- Covers the fan at the rear of an air-cooled router spindle, lets room air in and turns it into the housing's ducts. The datum is the housing's rear face, on the shaft's axis.
- Housing: 80 × 73 mm body, its two corners away from the mounting plate chamfered by 3 mm. M4 threads at (±32, ±18) take screws up to 13 mm deep. Four corner ducts, about 420 mm² together, lie 23.5 to 37 mm sideways and 22 to 33.5 mm up or down from the axis.
- Fan: Ø54, 9 to 19 mm behind the datum, with its blades' open edges at 19. The shaft ends at 23.
- Bearing seat: a 46 × 67 mm flange stands 5 mm proud of the datum; screw heads at (±19, ±30) reach 8 mm.
- The machine's mounting plate lies 37.5 mm from the axis.
- No opening wider than 8 mm may lead to the fan.
- Rooms to 40 °C, wood dust and chips; the housing reaches about 85 °C by estimate.
- 5,000 a year.

Grille, air guide and screw posts come in one shot of PA6-GF30, which withstands the 85 °C housing. Everything draws along the shaft's axis, so the mould needs no side cores.

- **Shell:** 2 mm walls, 29 mm deep. The sides lean in by about 2 mm toward the domed end, which gives draft. The mouth follows the housing's 80 × 73 mm body and stays 1 mm off the mounting plate.
- **Grille:** six slots 3.8 mm wide within Ø40, crossed by a 2 mm rib. They stay well under the 8 mm limit. Their 730 mm² exceeds the ducts' 420 mm², so the grille does not set the flow.
- **Inlet ring:** Ø42 inside, ending 1.5 mm from the blades. Without it, air would spill from the blades' tips back to the inlet.
- **Screw posts:** tapered pockets sink the heads to a 3 mm floor at the housing. M4 × 12 screws then suffice, with 9 mm in the aluminium, and clamp a short piece of nylon instead of the full depth.

CAD program (CadQuery, mm):

```python
"""Cowl. z = 0 is the dome's outer crown, on the shaft's axis; z runs toward the housing, whose rear face lies at z = 29."""

import cadquery as cq

BODY_W = 80
BODY_H = 73
BODY_CHAMFER = 3
CLEARANCE = {3: 3.4, 4: 4.5}
FAN_L = 10
COWL_L, COWL_INSET, COWL_DOME, COWL_EDGE = 29, (0.7, 2.4), 260, 1.2
COWL_WALL, COWL_SCREWS, COWL_POCKET, COWL_FLOOR, COWL_BOSS = 2, (64, 36), 7.6, 3, 12.4
GRILLE_D, GRILLE_SLOT, GRILLE_PITCH, GRILLE_SLOTS = 40, 3.8, 6, 6
INLET_D, INLET_GAP = 42, 1.5
TAIL_L = 14
Z_TAIL = 6
Z_FAN = Z_TAIL + TAIL_L


def corners(w, h):
    return [(-w / 2, -h / 2), (w / 2, -h / 2), (w / 2, h / 2), (-w / 2, h / 2)]


def section(points):
    """The half section of a round piece, from (radius, height) points."""
    return cq.Workplane("XZ").polyline(points).close()


def screw_cones(r1, r2, height):
    cone = cq.Solid.makeCone(r1, r2, height)
    return cq.Workplane("XY").pushPoints(corners(*COWL_SCREWS)).eachpoint(lambda loc: cone.moved(loc))


def cowl_body(wall=0):
    """Bulging sides with the housing's corners, closed by a shallow dome."""
    outlines = []
    for z, inset in ((COWL_L, 0), (COWL_L / 2, COWL_INSET[0]), (-1, COWL_INSET[1])):
        outline = (
            cq.Sketch()
            .rect(BODY_W - 2 * (inset + wall), BODY_H - 2 * (inset + wall))
            .vertices()
            .chamfer(BODY_CHAMFER - 0.6 * wall)
            .reset()
        )
        outlines.append(outline.moved(cq.Location((0, 0, z))))
    dome = cq.Workplane("XZ", origin=(0, 0, COWL_DOME)).sphere(COWL_DOME - wall)
    return (
        cq.Workplane("XY")
        .placeSketch(*outlines)
        .loft()
        .intersect(dome)
        .faces("%SPHERE")
        .edges()
        .fillet(COWL_EDGE)
    )


def cowl_room():
    r, top = INLET_D / 2, Z_FAN - FAN_L - INLET_GAP
    inlet = section([(r, 0), (r + 1.6, 0), (r + 1.4, top), (r + 0.2, top)]).revolve(360, (0, 0, 0), (0, 1, 0))
    return (
        cowl_body(COWL_WALL)
        .cut(screw_cones(COWL_BOSS / 2 + 0.5, COWL_BOSS / 2, COWL_L))
        .cut(inlet)
    )


screw_holes = (
    cq.Workplane("XY")
    .pushPoints(corners(*COWL_SCREWS))
    .circle(CLEARANCE[4] / 2)
    .extrude(COWL_L)
)

grille = (
    cq.Workplane("XY")
    .rarray(1, GRILLE_PITCH, 1, GRILLE_SLOTS)
    .rect(GRILLE_D, GRILLE_SLOT)
    .extrude(3 * COWL_WALL)
    .intersect(cq.Workplane("XY").circle(GRILLE_D / 2).extrude(3 * COWL_WALL))
    .cut(cq.Workplane("XY").rect(COWL_WALL, GRILLE_D).extrude(3 * COWL_WALL))
)

result = (
    cowl_body()
    .cut(cowl_room())
    .cut(screw_cones(COWL_POCKET / 2 + 0.4, COWL_POCKET / 2, COWL_L - COWL_FLOOR))
    .cut(screw_holes)
    .cut(grille)
)
```
